Joins a suction cup's stem to its vacuum line and to a vacuum switch, on a robot's picking tool.

- Bolts flat to an upright plate with two M4 threads, at (19, 18) and (-19, -18) mm from the block's middle.
- The stem points down. Its axis lies 18 mm in front of the plate, on the block's middle line. It ends in an M8 stud, 10 mm long, with a shoulder. Stem and air fittings go in with thread sealant.
- Two straight M5 air fittings with 10 mm hexagons point away from the plate: one for the ejector, one for the switch.
- Suction 0.6 bar. Every leak costs grip.
- Room: a valve block starts 29 mm to one side of the middle, an ejector 45 mm above it.
- Counts toward the arm's payload. Above open food, wiped daily. 1,500 a year.

All that is needed is one sealed passage with three mouths. A length sawn from 6061-T6 flat bar gives the outside, 50 x 48 x 30 mm. The holes are cut from two sides.

A 5 mm hole is drilled 39 mm up from the bottom face, 18 mm from the plate, and stops about 8 mm under the top. So it needs no plug that could leak. Its mouth is tapped M8, 12 mm deep, for the stem.

The two M5 ports enter from the front and run straight into this passage. They are 17 mm apart, which leaves a spanner room between 10 mm hexagons.

The fixing holes, 4.5 mm, go right through at opposite corners, well clear of the passage. At 25 mm half width the block stays 4 mm off the valve block. It weighs about 69.4 cm³ x 2.7 = 187 g. That is more than the passage needs, and the first place to save if payload runs short.

Sharp outer edges would cut the hand that wipes the block. So all twelve have a 0.5 mm chamfer.

The part in build123d (millimetres):

```python
"""Cup block, lying on its back: the plate is at z = 0, Y is up, and the origin is the middle of the back face."""

import math
from collections import namedtuple
from itertools import groupby
from build123d import *

X, Y, Z = Vector(1, 0, 0), Vector(0, 1, 0), Vector(0, 0, 1)
LEAD_IN = 0.5
PITCH = {3: 0.5, 4: 0.7, 5: 0.8, 6: 1, 8: 1.25, 10: 1.5, 12: 1.75}
CLEAR = {3: 3.4, 4: 4.5, 5: 5.5, 6: 6.6, 8: 9}
DRILL_POINT = 140
HANGER_Y = 18
BLOCK = (50, 48, 30)
EDGE = 0.5  # chamfer of the outer edges, for the hand that wipes them


def across(way):
    """The two axes that lie square to a way."""
    return (Y, Z) if abs(way.X) > 0.5 else (Z, X) if abs(way.Y) > 0.5 else (X, Y)


def stand(point, way, x_dir=None):
    """A place at the point, with its z along the way."""
    return Location(Plane(Vector(point), x_dir=x_dir or across(way)[0], z_dir=way))


def polar(radius, angle, z=0):
    return Vector(radius * math.cos(math.radians(angle)), radius * math.sin(math.radians(angle)), z)


def outline(corners, inset=0.0, z=0.0):
    """The face inside a band laid anticlockwise round circles (x, y, r); a negative r is a hollow."""
    circles, lines = [(Vector(x, y, z), r - inset) for x, y, r in corners], []
    if len(circles) == 1:
        return Face(Wire.make_circle(circles[0][1], Plane(circles[0][0])))
    for (a, ra), (b, rb) in zip(circles, circles[1:] + circles[:1]):
        out = polar(1, math.degrees(math.atan2((b - a).Y, (b - a).X) - math.acos((ra - rb) / (b - a).length)))
        lines.append(Edge.make_line(a + out * ra, b + out * rb))
    return Face(Wire([e for a, b in zip(lines, lines[1:] + lines[:1]) for e in (a, Edge.make_tangent_arc(a @ 1, a % 1, b @ 0))]))


def prism(corners, way, start, end, inset=0.0):
    """A straight prism along the axis of the way, between two places on that axis."""
    u, v = across(way)
    return stand((0, 0, 0), u.cross(v)) * Solid.extrude(outline(corners, inset, start), Z * (end - start))


def rod(point, way, d, length):
    return Solid.make_cylinder(d / 2, length, Plane(stand(point, way)))


def broken(profile):
    """A profile's points (r, z), each corner (r, z, c) chamfered by c."""
    points = []
    for before, (r, z, *c), after in zip(profile[-1:] + profile[:-1], profile, profile[1:] + profile[:1]):
        steps = [Vector(p[0] - r, p[1] - z).normalized() * c[0] for p in (before, after)] if c else [Vector()]
        points += [(r + s.X, z + s.Y) for s in steps]
    return [p for p, q in zip(points, points[1:] + points[:1]) if math.dist(p, q) > 1e-6]


def turned(profile):
    """A profile (r, z) revolved about z."""
    with BuildPart() as piece:
        with BuildSketch(Plane.XZ) as half:
            with BuildLine():
                Polyline(broken(list(profile)), close=True)
            make_face()
        revolve(half.sketch, Axis.Z)
    return piece.part


Cut = namedtuple("Cut", "kind name way spots d depth more")


def drilled(name, way, spots, d, depth):
    return Cut("drill", name, way, [Vector(p) for p in spots], d, depth, {})


def tapped(name, way, spots, d, depth):
    return Cut("tap", name, way, [Vector(p) for p in spots], d, depth, dict(drill=round(d - PITCH[d], 1), deep=depth + 2.5 * PITCH[d]))


def point_length(d):
    return d / 2 / math.tan(math.radians(DRILL_POINT / 2))


def removed(cut):
    """The solids that a feature takes away."""
    r, depth, more, first = cut.d / 2, cut.depth, cut.more, cut.spots[0]
    if cut.kind == "face":
        return [rod(first, cut.way, 1000, 10)]
    if cut.kind == "pocket":
        level = sum(first)
        return [prism(more["corners"], cut.way, level, level + depth * sum(cut.way), more["inset"])]
    if cut.kind == "slot":
        plane = Plane(stand(first, cut.way))
        points = [plane.to_local_coords(p) for p in cut.spots]
        with BuildPart() as groove:
            with BuildSketch(plane):
                if len(points) == 3:
                    SlotArc(Edge.make_three_point_arc(*points), cut.d)
                else:
                    add(outline([(p.X, p.Y, r) for p in points]))
            extrude(amount=depth, dir=-cut.way)
        return [groove.part]
    lead = LEAD_IN * more.get("fit", False)
    if cut.kind == "journal":
        profile = [(r - lead, 0), (r, -lead), (r, -depth), (more["clear"] / 2, -depth), (more["clear"] / 2, 0)]
    elif cut.kind in ("bore", "sink"):
        island = more.get("island", 0) / 2
        profile = [(island, 0), (r + lead, 0), (r, -lead), (r, -depth), (island, -depth)]
    else:
        drill, deep = more.get("drill", cut.d), more.get("deep", depth)
        profile = [(0, 0), (r, 0), (r, -depth), (drill / 2, -depth), (drill / 2, -deep), (0, -deep - point_length(drill))]
    tool = turned(profile)
    return [stand(p, cut.way) * tool for p in cut.spots]


def unit_holes(size, z=0.0):
    return [Vector(s * (size[0] / 2 - 6), s * (size[1] / 2 - 6), z) for s in (-1, 1)]


STEM_AT, BLOCK_PORT, GAUGE_PORT = Vector(0, -BLOCK[1] / 2, HANGER_Y), Vector(0, 12, BLOCK[2]), Vector(0, -5, BLOCK[2])
CUP_BLOCK_CUTS = [drilled("fixing screws", Z, unit_holes(BLOCK, BLOCK[2]), CLEAR[4], BLOCK[2] + 0.5), tapped("ports of ejector and vacuum switch", Z, [BLOCK_PORT, GAUGE_PORT], 5, 10),
                  tapped("stem", -Y, [STEM_AT], 8, 12), drilled("vacuum passage", -Y, [STEM_AT], 5, 39)]


def block(size):
    with BuildPart() as box:
        Box(*size, align=(Align.CENTER, Align.CENTER, Align.MIN))
        chamfer(box.edges(), EDGE)
    return box.part


blank = block(BLOCK)
cuts = CUP_BLOCK_CUTS

with BuildPart() as piece:
    add(blank)
    for _, side in groupby(cuts, lambda cut: cut.way):
        add([solid for cut in side for solid in removed(cut)], mode=Mode.SUBTRACT)

result = piece.part
```
